The exhaust of a tracked carrier has to leave its silencer and reach the open air without heating the engine or the driver.

Datum: the middle of the outlet hole in the silencer's rear wall, which is 2 mm steel.

- Gas must leave straight down, below the heat guard's lower edge, which is 91 below the datum.
- A guard sheet lies 16 to 18 behind the wall. Its edge is 18 to the outer side.
- A spark plug's cap, 24 across, faces down and outward. The middle of its face is 54 behind the wall, 27 to the inner side and 7 above the datum.
- The engine's cylinder head begins 13 behind the wall. Its underside slopes down to the inner side at 45 degrees, and passes 36 from the datum. The fan's housing begins 128 behind.
- 118 is free inside the silencer.
- Bore at least 20 mm.
- Strong vibration, heat, mud and rain.
- 60 a year.

The path is short: back past the guard, then down. Two lengths of tube follow it, cut at 45 degrees and welded all round into one pipe with a mitred corner. It is S235, 25 x 1.5, welded into the silencer's wall and finished in heat-resistant paint. The bore is 22.

- The pipe begins 35 inside the wall. Only 9 is left between the wall and the falling leg, too little for a torch, so the underside is welded to the wall from within, before the silencer's lower end is closed. That end's own seam then has the leg 9 behind it for about 25 of its length. This stretch is welded by TIG, with a slim torch from each side of the leg.
- The falling leg stands 22 behind the wall, beside the guard's edge. That leaves 93 to the fan's housing.
- Where it passes the guard's edge there is 5 to spare, and 23 to the cylinder head. The spark plug's cap is about 19 away.
- The corner is mitred to keep the plug's way out free. A bend with a radius of 38, one and a half diameters, and 7 of straight for its weld would put the leg 45 behind the wall. Pulled straight off, the cap would meet it after about 23, and a plug spanner would have no room. The mitred pipe ends 34.5 behind the wall, so the cap passes with 7 to spare and a spanner 28 across with 5. The plug is changed with the silencer in place.
- The mitre's weld carries little: the leg weighs 92 g, and shaken at 20 g it puts less than 2 MPa on the tube there.
- The gas pays for the sharp corner with about 0.04 bar at full power, against 0.01 in a bend. That is less than 1% of the engine's power.
- The mouth is 106 below the outlet, 15 lower than the heat guard. It points at the ground, so rain can't fall in.

CAD program (build123d, mm):

```python
"""Tail pipe, in the machine's frame: x runs rearward, y to the inner side and z up. The brief's datum lies at (212, -250, 476)."""

from build123d import *

CAN_X = (92, 212)
CAN_Y = (-280, -220)
PIPE_D = 25
PIPE_WALL = 1.5
LEG_BEHIND = 22  # from the silencer's wall; the spark plug comes out behind the leg
TAIL_Z = (476, 370)
CAN_MIDDLE = (sum(CAN_X) / 2, sum(CAN_Y) / 2)
TAIL_PATH = [(CAN_X[1] - 35, CAN_MIDDLE[1], TAIL_Z[0]), (CAN_X[1] + LEG_BEHIND, CAN_MIDDLE[1], TAIL_Z[0]), (CAN_X[1] + LEG_BEHIND, CAN_MIDDLE[1], TAIL_Z[1])]
points = TAIL_PATH
d = PIPE_D
wall = PIPE_WALL

with BuildPart() as tube:
    with BuildLine() as path:
        Polyline(*points)
    with BuildSketch(Plane(points[0], z_dir=Vector(points[1]) - Vector(points[0]))):
        Circle(d / 2)
        if wall:
            Circle(d / 2 - wall, mode=Mode.SUBTRACT)
    sweep(path=path.wire(), transition=Transition.RIGHT)  # a mitred corner

result = tube.part
```
